A spring housing helps a robot's shoulder to lift its arm. We need the lid that closes its mouth and takes the springs' thrust. Heights count outward from the mouth's face.

- Housing: 280 outside, 244 bore, twelve M8 threads on a 262 circle.
- Three nested compression springs, 236, 184 and 140 outside, end at heights 8, 16 and 24. The lid must keep them centred. Together they push with up to 24.7 kN.
- A 40 mm rod slides through the middle, in a bush 44 outside and 40 long that the lid holds.
- Two lock nuts on the rod, 58 across, come down to height 68 in normal work. During assembly they bear on the lid and take the springs' force.

The housing swings in a dusty hall. The lid is made 4,000 times a year.

Ductile iron suits a lid that is bent by 24.7 kN, and sand casting gives its stepped, conical form with little to cut away. The lid is then turned and drilled in a jig.

Inside are three round steps, 8, 16 and 24 deep. Each is bored 2 mm wider than its spring, so every spring is centred by its own outside and can't rub on the next. The outside rises as a cone over these steps, which keeps about 14 to 15 mm of iron behind each one.

The boss ends at height 66. That leaves 2 mm under the nuts in normal work and room for a 42 mm long seat round the bush. Its face is wider than the nuts, so they bear fully when they hold the springs.

The flange is 18 mm thick and takes the twelve M8 screws. Each bears 24.7 / 12 = 2.1 kN from the springs.

CAD program (CadQuery, mm):

```python
"""Balancer lid."""

import cadquery as cq

STOCK = 3
LEAD_IN = 0.5
SCREW_CLEAR = 9
BALANCER_OUTER = 280
BALANCER_BORE = 244
BALANCER_SCREWS = 262
ROD_DIAMETER = 40
SPRINGS = {"Outer": 236, "Second": 184, "Inner": 140}  # outside diameters
SPRING_STEP = 8  # each spring ends in a step of its own, which centres it by its outside

LID_THICK, LID_BOSS = 18, 66
LID_RECESS = len(SPRINGS) * SPRING_STEP


def turn(points):
    """Revolves a profile of (radius, z) about the z axis."""
    return cq.Workplane("XZ").polyline(points).close().revolve(360, (0, 0, 0), (0, 1, 0))


def lid_casting():
    lid = turn([
        (0, -STOCK),
        (BALANCER_OUTER / 2, -STOCK),
        ((BALANCER_OUTER - 1) / 2, LID_THICK + 2),
        ((BALANCER_BORE - 2) / 2, LID_THICK + STOCK),
        (52, LID_RECESS + 22),
        (42, LID_BOSS + STOCK),
        (0, LID_BOSS + STOCK),
    ])
    # root of the boss
    return lid.edges("%CIRCLE").edges(cq.selectors.RadiusNthSelector(1)).fillet(10)


def lid_bore():
    """The stepped spring seats and the rod bore, each with a lead-in."""
    points = [(0, 0)]
    for k, outside in enumerate(SPRINGS.values()):
        radius, z = outside / 2 + 1, k * SPRING_STEP
        points += [(radius + LEAD_IN, z), (radius, z + LEAD_IN), (radius, z + SPRING_STEP)]
    radius = ROD_DIAMETER / 2 + 2
    points += [
        (radius, LID_RECESS),
        (radius, LID_BOSS - LEAD_IN),
        (radius + LEAD_IN, LID_BOSS),
        (0, LID_BOSS),
    ]
    return turn(points)


# faces: underside, top of the boss, and the flange under the screw heads
underside = cq.Workplane("XY").circle(BALANCER_OUTER / 2 + 5).extrude(-(STOCK + 1))
boss_top = cq.Workplane("XY", origin=(0, 0, LID_BOSS)).circle(50).extrude(STOCK + 1)
flange = (
    cq.Workplane("XY", origin=(0, 0, LID_THICK))
    .circle(BALANCER_OUTER / 2 + 5)
    .circle((BALANCER_SCREWS - 18) / 2)
    .extrude(STOCK + 1)
)

screw_holes = (
    cq.Workplane("XY", origin=(0, 0, -1))
    .polarArray(BALANCER_SCREWS / 2, 15, 360, 12)
    .circle(SCREW_CLEAR / 2)
    .extrude(LID_THICK + 2)
)

result = (
    lid_casting()
    .cut(underside)
    .cut(boss_top)
    .cut(lid_bore())
    .cut(flange)
    .cut(screw_holes)
)
```
